When a robot's turret reaches the end of its swing, a dog on it runs into a fixed steel wedge. This part cushions the blow.

- Wedge: 44 mm long, 19 high, centred 172 mm from the swing axis. It is 22.7 mm wide at the end toward the axis and 49.6 at the other. Two screws enter it from above, and its underside sits on the base. A tongue along the middle of the underside, 19.9 mm wide and 6 deep, reaches down into a slot in the base.
- Dog: 34 mm wide, radial, reaching out to 166 mm, from 5 to 22 mm above the base's face. Contact must begin when its middle line is 17° from the wedge's, on either side.
- Blow: about 2 J at teaching speed. A stalled drive may then push with 13.4 kN, which the wedge may take.
- The turret's rim turns at 145 mm from the axis; a motor housing passes 22 mm above the base's face.
- Grease and dust. 400 a year.

The dog's face at 17° fixes where the flanks lie, and that leaves 16 mm of rubber on each side of the wedge. Seen from above, the faces are parallel to the dog's, so it lands flat and not on an edge.

The part is NBR, which stands grease, pressed round the steel in a mould. I ask for 90 Shore A. The dog touches a patch of only about 17 by 14 mm, and 13.4 kN on that is 56 MPa. No rubber holds this; it gives way until the steel takes over. It has to absorb only the 2 J.

The ends take no load and get 3 mm, just enough to close the jacket. The inner one stops at 147 mm, 2 mm clear of the turret's rim. Top and bottom of the steel stay bare, so that screws and base bear on metal. Corners of 2 mm and 1° of draft let it leave the mould.

CAD program (CadQuery, mm):

```python
"""J1 buffer. The origin is the wedge's middle on the base's face; Z points up, and the swing axis is at X = -172."""

import math
import cadquery as cq

J1_STOP_X = -172
DOG_HALF = 17
J1_STOP_ANGLE = 163
J1_STOP_HALF = 22
J1_STOP_HEIGHT = 19
J1_BUFFER_T, J1_BUFFER_ENDS = 16, 3


def j1_wedge(half, behind):
    """A plan whose flanks lie so far behind the dog's face at the end of its travel."""
    turn = math.radians(180 - J1_STOP_ANGLE)
    flank = [(x, (x - J1_STOP_X) * math.tan(turn) - (DOG_HALF + behind) / math.cos(turn)) for x in (-half, half)]
    return flank + [(x, -y) for x, y in flank[::-1]]


J1_STOP_PLAN = j1_wedge(J1_STOP_HALF, J1_BUFFER_T)

corners = j1_wedge(J1_STOP_HALF + J1_BUFFER_ENDS, 0)
plan = cq.Sketch().polygon(corners + corners[:1]).vertices().fillet(2)

buffer = (
    cq.Workplane("XY")
    .placeSketch(plan)
    .extrude(J1_STOP_HEIGHT, taper=1)
    .cut(cq.Workplane("XY").polyline(J1_STOP_PLAN).close().extrude(J1_STOP_HEIGHT))
)

result = buffer
```
